Job: join a landing leg to the flat belly of a spraying drone, front right and rear left.

Take as datum the point where the leg's axis meets the belly; x points outboard, y towards the nearer end of the craft. The leg is an 18 mm tube with 1 mm wall that leans 16° outward going down. It stops 6 mm short of the belly, and has a 3.2 mm cross hole, along y, 29 mm down its axis. Three M3 screws come up into the frame at (3, -15.5), (-21, -8.5) and (3, 15.5). They must stay tight through hot summers. The belly is a plastic shell, with an aluminium sleeve flush in it round each screw. The inner screw, at x = -21, has a flanged head 6.9 mm across.

In a hard landing on a slippery floor the foot, 135 mm outboard, pushes up with 270 N. That puts about 34 N m into the leg just below the mount. Mud and pesticide reach it. We build 20,000 a year of this hand.

The foot stands well outboard, so bending matters more than weight. The leg needs a deep socket and the flange a long base.

The socket holds 35 mm of tube. Peak pressure is 6 x 34,000 / (18 x 35²) = 9.25 MPa, and the 2.5 mm wall at its mouth sees about 9.25 x 9 / 2.5 = 33 MPa of hoop stress. PA6-GF30 takes that in a short knock.

The flange, about 47 x 41 mm and 4.4 mm thick, lies at the leg's angle. A landing presses its outer edge to the belly and pulls on the inner screw: 270 x 122 / 34 = about 1 kN. A rib runs from the socket to that side. The screw's flanged head bears on 21.5 mm² of plastic round its sleeve, at 1,000 / 21.5 = 47 MPa.

The corners where socket and rib meet the flange have a 1.5 mm radius. The socket's root, with a section modulus of 965 mm³, sees about 270 x 134 / 965 = 37 MPa. A sharp corner can treble that to about 110 MPa, which is all that damp PA6-GF30 bears; with the radius it about doubles, to 74 MPa. The outer screws' heads stand only 0.7 mm from the socket, so the radius beside them is 0.5 mm. That is close to the middle of the bending, which pulls there with no more than 37 x 2 / 12 = 6 MPa. Only the socket's outboard side stays sharp: the flange stands out just 0.5 mm there, and a landing presses that side instead of pulling it.

The screw holes are 4.5 mm, for steel sleeves as long as the flange is thick. Preload then runs through metal and doesn't creep away.

It is moulded along the leg's axis; seat and holes are drilled afterwards.

The model, in build123d:

```python
"""Gear mount, in the leg's own axes: z runs up the tube from the skid's centre and meets the belly, at the brief's datum, at z = 491; x points outboard, square to the tube."""

import math
from build123d import *

ARM_Z = 518
DIAGONALS = (45, 135, 225, 315)
DRILL_STOCK = 0.5
FLOOR_Z = -32
MOUNT_SLEEVE = 4.5
CLAMP_TAPS = (93, 127)
CLAMP_Y = 23
GEAR_POST = (106, 42.5)
SKID_X = 238
SKID_Z = 14
LEAN = 16
LEG_D = 18
LEG_Y = 58
LEG_TO = 485
LEG_PIN = 462
MOUNT_FROM = 450
MOUNT_T = 4.4
ROOTS = [(-40, -2, 1.5), (-2, 6, 0.5), (6, 40, 0)]  # (from x, to x, radius) under the flange; the outer screws' heads and its outboard edge leave less room
CUT, KEEP = Mode.SUBTRACT, Mode.INTERSECT
Y = Vector(0, 1, 0)
Z = Vector(0, 0, 1)


def tan(angle):
    return math.tan(math.radians(angle))


def spot(place, *point):
    """A point given in a place's own coordinates."""
    return (place * Pos(*point)).position


def heading(place, way):
    """A direction given in a place's own coordinates."""
    return spot(place, *way) - place.position


def diagonal(angle, out, aside):
    """The x and y of a point `out` along a line from the craft's centre at `angle`, and `aside` to the line's left."""
    return tuple(spot(Rot(0, 0, angle), out, aside, 0))[:2]


BODY = Pos(0, 0, ARM_Z)
GEAR = {1: Pos(SKID_X, 0, SKID_Z) * Rot(0, -LEAN, 0)}
GEAR[-1] = Rot(0, 0, 180) * GEAR[1]
MOUNT_FACE = GEAR[1].inverse() * BODY * Pos(0, 0, FLOOR_Z)
MOUNT_SCREWS = [GEAR_POST] + [diagonal(DIAGONALS[0], r, -CLAMP_Y) for r in CLAMP_TAPS]


def box(x0, x1, y0, y1):
    return [(x0, y0), (x1, y0), (x1, y1), (x0, y1)]


def inset(points, by):
    """An anticlockwise outline with every side moved inward."""
    corners = [Vector(*p) for p in points]
    normals = [Z.cross(b - a).normalized() for a, b in zip(corners, corners[1:] + corners[:1])]
    return [tuple(p + (m + n) * (by / (1 + m.dot(n))))[:2] for p, m, n in zip(corners, normals[-1:] + normals, normals)]


def sketch(points, r=0, plane=Plane.XY):
    with BuildSketch(plane) as outline:
        Polygon(*points, align=None)
        if r:
            fillet(outline.vertices(), r)
    return outline.sketch


def tiers(points, levels, r=0, plane=Plane.XY, mode=Mode.ADD):
    """An outline lofted through (set back, height) levels."""
    return loft([sketch(inset(points, back), r, plane.offset(z)) for back, z in levels], ruled=True, mode=mode)


def pad(points, z0, z1, r=0, draft=0, plane=Plane.XY, mode=Mode.ADD):
    """An outline extruded from z0 to z1, narrowing by its draft."""
    if draft:
        return tiers(points, [(0, z0), (abs(z1 - z0) * tan(draft), z1)], r, plane, mode)
    return extrude(sketch(points, r, plane.offset(z0)), z1 - z0, dir=plane.z_dir, mode=mode)


def turned(profile, at=(0, 0, 0), way=Z, mode=Mode.ADD):
    """A (radius, height) profile revolved about an axis, at one point or at each of a list."""
    across = Plane((0, 0, 0), z_dir=way).x_dir
    planes = [Plane(p, x_dir=across, z_dir=across.cross(way)) for p in (at if isinstance(at, list) else [at])]
    add([Solid.revolve(sketch(profile, plane=plane).face(), 360, Axis(plane.origin, way)) for plane in planes], mode=mode)


def boss(at, way, d, length, draft=0, mode=Mode.ADD):
    turned([(0, 0), (d / 2, 0), (d / 2 - length * tan(draft), length), (0, length)], at, way, mode)


def bore(at, way, d, length, draft=0):
    boss(at, way, d, length, draft, CUT)


def drilled(at, way, d, depth):
    """A hole that ends in the drill's point."""
    turned([(0, 0), (d / 2, 0), (d / 2, depth), (0, depth + d / 2 * tan(31))], at, way, CUT)


def in_root(edge):
    """Whether an edge is an inside corner, where socket or rib leaves the flange."""
    x, y, z = edge @ 0.5
    return x > -30 and abs(y) < 13 and abs(spot(MOUNT_FACE.inverse(), x, y, z).Z + MOUNT_T) < 0.01


def gear_mount_moulding():
    with BuildPart() as sharp:
        pad(box(-33, 12.9, -21, 21), 505, 475, 6, 1)
        split(bisect_by=Plane(MOUNT_FACE).offset(-MOUNT_T))
        boss((0, 0, 500), -Z, 24.6, 500 - MOUNT_FROM, 0.9)
        loft([sketch(box(x, -8, -w, w), 0, Plane.XY.offset(z)) for x, w, z in ((-31, 1.8, 500), (-11, 1.1, 458))])
    with BuildPart() as mount:
        for x0, x1, r in ROOTS:  # slice by slice, each with the radius it has room for
            with BuildPart() as piece:
                add(sharp.part)
                pad(box(x0, x1, -30, 30), 440, 510, mode=KEEP)
                if r:
                    fillet(piece.edges().filter_by(in_root), r)
        split(bisect_by=Plane(MOUNT_FACE), keep=Keep.BOTTOM)
        bore((0, 0, MOUNT_FROM), Z, LEG_D - DRILL_STOCK, 50, 1)
        bore((0, 0, MOUNT_FROM), Z, LEG_D + 1, 1, 45)
    return mount.part


with BuildPart() as mount:
    add(gear_mount_moulding())
    drilled((0, 0, MOUNT_FROM), Z, LEG_D, LEG_TO - MOUNT_FROM)
    for x, y in MOUNT_SCREWS:
        bore(spot(MOUNT_FACE, x, y - LEG_Y, 0), heading(MOUNT_FACE, -Z), MOUNT_SLEEVE, MOUNT_T)
    bore((0, -13, LEG_PIN), Y, 3.2, 26)

result = mount.part
```
